Wire bundles run along painted steel sheets inside a circuit breaker and need fixed points to be tied to. Design that point.

The sheets are 3 mm mild steel and are painted after the tie points are on. No screw may come through to the other side. Bundles are 12 to 36 mm in diameter and run straight across the point. An ordinary cable tie must pass between tie point and sheet after painting. In the tightest place a duct cover closes over the bundle, with its inner face 55 mm from the sheet; bundle, tie and tie head must all fit under it.

The load is the bundle's weight and the jolt each time the breaker operates. Each breaker takes ten, so we need 1500 a year.

A small bridge of folded strip gives the tie something to go round and leaves the sheet unpierced. It is laser cut from 1.5 mm DC01, folded and deburred, then spot welded by its two feet and painted with the sheet.

The back is 14 mm long and 12 mm wide and stands 10 mm high. That leaves 8.5 mm underneath, enough to thread a tie through after painting. Under the duct cover, 55 - 10 - 36 = 9 mm remains for the tie and its head over the thickest bundle.

Each foot is 9 mm long and 12 mm wide, with room for one weld spot clear of the bend. The legs lean 30° from upright, and the whole piece is about 42 mm long. All bends have an inside radius of one thickness.

The model, in build123d:

```python
"""Tie bridge. Spot welded on by its feet; a bundle is tied along its back"""

from math import atan2, cos, degrees, dist, radians, sin, tan
from build123d import *

def polar(centre, radius, angle):
    return (centre[0] + radius * cos(radians(angle)), centre[1] + radius * sin(radians(angle)))


def heading(a, b):
    return degrees(atan2(b[1] - a[1], b[0] - a[0]))


def about(middle, width):
    return (middle - width / 2, middle + width / 2)


def symmetric(*half):
    """A closed outline from its right half."""
    return [*half, *[(-p[0], *p[1:]) for p in reversed(half)]]


TIE_BRIDGE = (14, 9, 12, 1.5)
TIE_RISE = 10
WAYS = {"X": (1, 0, 0), "Y": (0, 1, 0), "Z": (0, 0, 1)}


def across(axis, start):
    return {"X": Plane.YZ.offset(start), "Y": Plane.XZ.offset(-start), "Z": Plane.XY.offset(start)}[axis]


def outline(points):
    """A face through corners (u, v) or (u, v, radius)."""
    if sum(a[0] * b[1] - b[0] * a[1] for a, b in zip(points, [*points[1:], points[0]])) < 0:
        points = points[::-1]
    with BuildSketch(mode=Mode.PRIVATE) as sketch:
        Polygon(*[p[:2] for p in points], align=None)
        for radius in sorted({p[2] for p in points if len(p) > 2}):
            fillet([v for v in sketch.vertices() if any(p[2:] == (radius,) and dist(p[:2], (v.X, v.Y)) < 1e-4 for p in points)], radius)
    return sketch.sketch


def plate(axis, span, shape, mode=Mode.ADD):
    """An outline or a sketch, extruded along the axis over span."""
    face = outline(shape) if isinstance(shape, list) else shape
    extrude(across(axis, min(span)) * face, abs(span[1] - span[0]), dir=WAYS[axis], mode=mode)


def folded(axis, span, path, t, radius=None):
    """Sheet bent along a path. The metal lies to the left of it; the inside radius is one thickness unless given."""
    radius, ways = radius or t, [heading(a, b) for a, b in zip(path, path[1:])]
    near, far = [path[0]], [polar(path[0], t, ways[0] + 90)]
    for corner, before, after in zip(path[1:], ways, ways[1:]):
        turn = (after - before + 180) % 360 - 180
        near.append((*corner, radius + t * (turn > 0)))
        far.append((*polar(corner, t / cos(radians(turn / 2)), before + turn / 2 + 90), radius + t * (turn < 0)))
    plate(axis, span, [*near, path[-1], polar(path[-1], t, ways[-1] + 90), *reversed(far)])


height = TIE_RISE

back, foot, width, t = TIE_BRIDGE
heel = back / 2 + (height - t) * tan(radians(30))
with BuildPart() as piece:
    folded("Y", about(0, width), symmetric((heel + foot, t), (heel, t), (back / 2, height)), t)

result = piece.part
```
